Design the horizontal plate that closes the motor box of a small balancing robot and carries its control board. Datum: the plate's centre, x right, y to the rear.

The side walls' inner faces are at x = ±41.5, each with a slot 12.3 × 3.3 mm at y = 0. The left wall is permanent. The right one must come off for repairs: M3 × 16 screws enter through it at y = ±13, at the middle of the slot's height, and reach 11.7 mm past its inner face with a pull of 250 N. Cross plates 3 mm thick, outer faces at y = ±27.4, push 32 mm wide tabs up from below. The board stands on M3 screws at x = -30.5 and 37.5, y = ±23.5. Their heads lie under the plate, in notches 7 mm wide and 3.5 mm deep in the cross plates' upper edges. Eight motor leads with two plugs, about 12.4 × 5 mm, must come up through the middle. Five a year, indoors.

A thread cut into the edge of thin plywood would strip, and the right wall has to come off again and again. So the deck, laser-cut from 3 mm plywood, holds captive nuts.

Each screw runs into a slot 3.4 mm wide and 13 mm deep, which leaves 1.3 mm past its tip. Across it, 8 mm in from the edge, lies a pocket for an 8 mm square nut. The pocket is 7.9 mm wide, so that the nut stays when the screw is out. Under the nut (7.9 - 3.4) × 3 = 13.5 mm² of plywood edge takes the 250 N, about 18.5 MPa.

The plate is 83 × 54.8 mm, flush with the cross plates. A 12 mm tab enters each wall, and a recess in the front and rear edges takes the cross plates' tabs with 0.3 mm of play. The middle slot, 9 × 36 mm, passes one plug at a time and then lets the leads spread. Four 3.4 mm holes take the board's screws.

The part in CadQuery (millimetres):

```python
"""Deck."""

import cadquery as cq

PLY = 3
SLOT_PLAY, TAB_LEAD_IN = 0.3, 0.5
INNER_HALF = 41.5  # centre to the inner face of a side plate
FRAME_HALF = 27.4  # centre to the outer face of a cross plate
M3_CLEAR = 3.4
TOP_TAB_W = 32
DECK_TAB_W, DECK_SCREWS = 12, (-13, 13)
WIRE_SLOT_W, WIRE_SLOT_L = 9, 36
FRAME_NUT_AT, FRAME_SLOT_L = 8, 13  # from the deck's edge to the captive nut, and to the end of its slot
NUT_GRIP = 0.1  # the pocket is this much narrower than the nut
NUT_FLATS = 8
NUT_H = 2
BOARD_SHIFT = 3.5  # right of the robot's centre
BOARD_HOLE_X = 34
BOARD_HOLE_Y = 23.5
BOARD_HOLES = [(x * BOARD_HOLE_X, y * BOARD_HOLE_Y) for x in (-1, 1) for y in (-1, 1)]


def tab(width):
    """A tab through a side plate, about the plate's inner face, with its lead-in."""
    return cq.Workplane("XY").rect(2 * PLY, width).extrude(PLY).edges("|Z").chamfer(TAB_LEAD_IN)


def nut_slot():
    """The slot for a frame screw and its captive nut, about the edge that it enters."""
    nut_l = NUT_H + SLOT_PLAY
    return (
        cq.Workplane("XY")
        .moveTo(-FRAME_SLOT_L / 2, 0)
        .rect(FRAME_SLOT_L, M3_CLEAR)
        .extrude(PLY)
        .moveTo(-FRAME_NUT_AT - nut_l / 2, 0)
        .rect(nut_l, NUT_FLATS - NUT_GRIP)
        .extrude(PLY)
    )


deck = cq.Workplane("XY").rect(2 * INNER_HALF, 2 * FRAME_HALF).extrude(PLY)
for x in (-INNER_HALF, INNER_HALF):
    deck = deck.union(tab(DECK_TAB_W).translate((x, 0, 0)))
for at in DECK_SCREWS:
    deck = deck.cut(nut_slot().translate((INNER_HALF, at, 0)))

result = (
    deck.pushPoints([(0, -FRAME_HALF), (0, FRAME_HALF)])
    .rect(TOP_TAB_W + SLOT_PLAY, 2 * PLY)
    .cutBlind(PLY)
    .pushPoints([(0, 0)])
    .slot2D(WIRE_SLOT_L, WIRE_SLOT_W, 90)
    .cutBlind(PLY)
    .pushPoints([(BOARD_SHIFT + x, y) for x, y in BOARD_HOLES])
    .circle(M3_CLEAR / 2)
    .cutBlind(PLY)
)
```
